When a robot thumb flexes, a bar inside it makes the tip follow, carrying up to about 50 N between two 2 mm pins in slots at least 2.1 mm wide. From the inner pin, the outer one lies 66.1 mm toward the tip and 9.2 mm toward the thumb's back; on the way the bar must clear another link, whose 3.8 mm eye is centred 6 mm out and 7.2 mm back, then run from 23 to 56 mm out between a wall 4.4 mm back and a motor 9.1 mm back. As the thumb moves, the inner pin shifts against the housing by up to 1.9 mm away from the motor and 0.4 mm toward it. The thumb's 2 mm hinge pin crosses the inner slot, 2.1 mm out and 2.4 mm toward the thumb's front from the inner pin, and the bar swings 38° toward it as the thumb shuts. Production is 500 a year, indoors and dry.

A straight bar would run into the wall beside the motor, so the route sets the shape. The bar first steps 2.1 mm back, which leaves 0.3 mm to the hinge pin when the thumb is shut. It stays near the wall side there and passes over the other link. It then slopes down between 10 and 21 mm out, and runs straight through the gap 7 mm back from the inner pin.

It is 2.8 mm wide in a gap of 4.7 mm. At rest 0.7 mm is left toward the motor and 1.2 mm toward the wall. The larger share is on the wall side because the bar moves about 1 mm that way when the thumb shuts.

The detour lies up to 4.1 mm off the line between the pins, so the pull also bends the bar: 50 × 4.1 / (2 × 2.8² / 6) = 78 MPa. Stainless sheet of 2 mm carries that easily.

Laser cutting gives the cranked outline at no extra cost. The eyes are 3.8 mm across, with holes reamed to 2.03 mm for the pins.

The model, in build123d:

```python
"""Thumb bar. Runs between the motor and the housing's front wall.

The inner pin is at (-3.9, -0.9); the tip lies toward -x and the thumb's back toward -y.
"""

import math
from build123d import *

PIN_FREE = 2.03  # reamed running hole
EYE = 1.9  # radius of a link's eye
LINK_T = 2
THUMB_BAR_ROOT = (-3.9, -0.9)
THUMB_BAR_TIP = (-70, -10.1)
CUT = Mode.SUBTRACT


def discs(points, d, mode=Mode.ADD):
    """Circles of diameter d, in the open sketch."""
    with Locations(*points):
        return Circle(d / 2, mode=mode)


def belt(*circles):
    """The face inside a belt round circles ((x, y), radius), listed anticlockwise; radius 0 is a corner."""
    normals = []
    for (p, r), (q, s) in zip(circles, circles[1:] + circles[:1]):
        normals.append(math.atan2(q[1] - p[1], q[0] - p[0]) - math.acos((r - s) / math.dist(p, q)))
    turns = []
    for k, (p, r) in enumerate(circles):
        start, wrap = normals[k - 1], (normals[k] - normals[k - 1]) % math.tau
        turns.append([Vector(p[0] + r * math.cos(start + wrap * f), p[1] + r * math.sin(start + wrap * f)) for f in ((0, 0.5, 1) if r else (0,))])
    return closed(turns)


def closed(turns):
    """Joins corners and three-point arcs by straight lines."""
    edges = []
    for before, turn in zip(turns[-1:] + turns, turns):
        edges.append(Edge.make_line(before[-1], turn[0]))
        if len(turn) == 3:
            edges.append(Edge.make_three_point_arc(*turn))
    face = Face(Wire(edges))
    return face if face.normal_at().Z > 0 else -face


path = [THUMB_BAR_ROOT, (-5.6, -3), (-14, -3), (-24.5, -7.9), (-62, -7.9), THUMB_BAR_TIP]
width = 2.8
holes = [THUMB_BAR_ROOT, THUMB_BAR_TIP]

with BuildPart() as link:
    with BuildSketch():
        for p, q in zip(path, path[1:]):
            add(belt((p, width / 2), (q, width / 2)))
        discs(holes, 2 * EYE)
        discs(holes, PIN_FREE, CUT)
    extrude(amount=LINK_T)

result = link.part
```
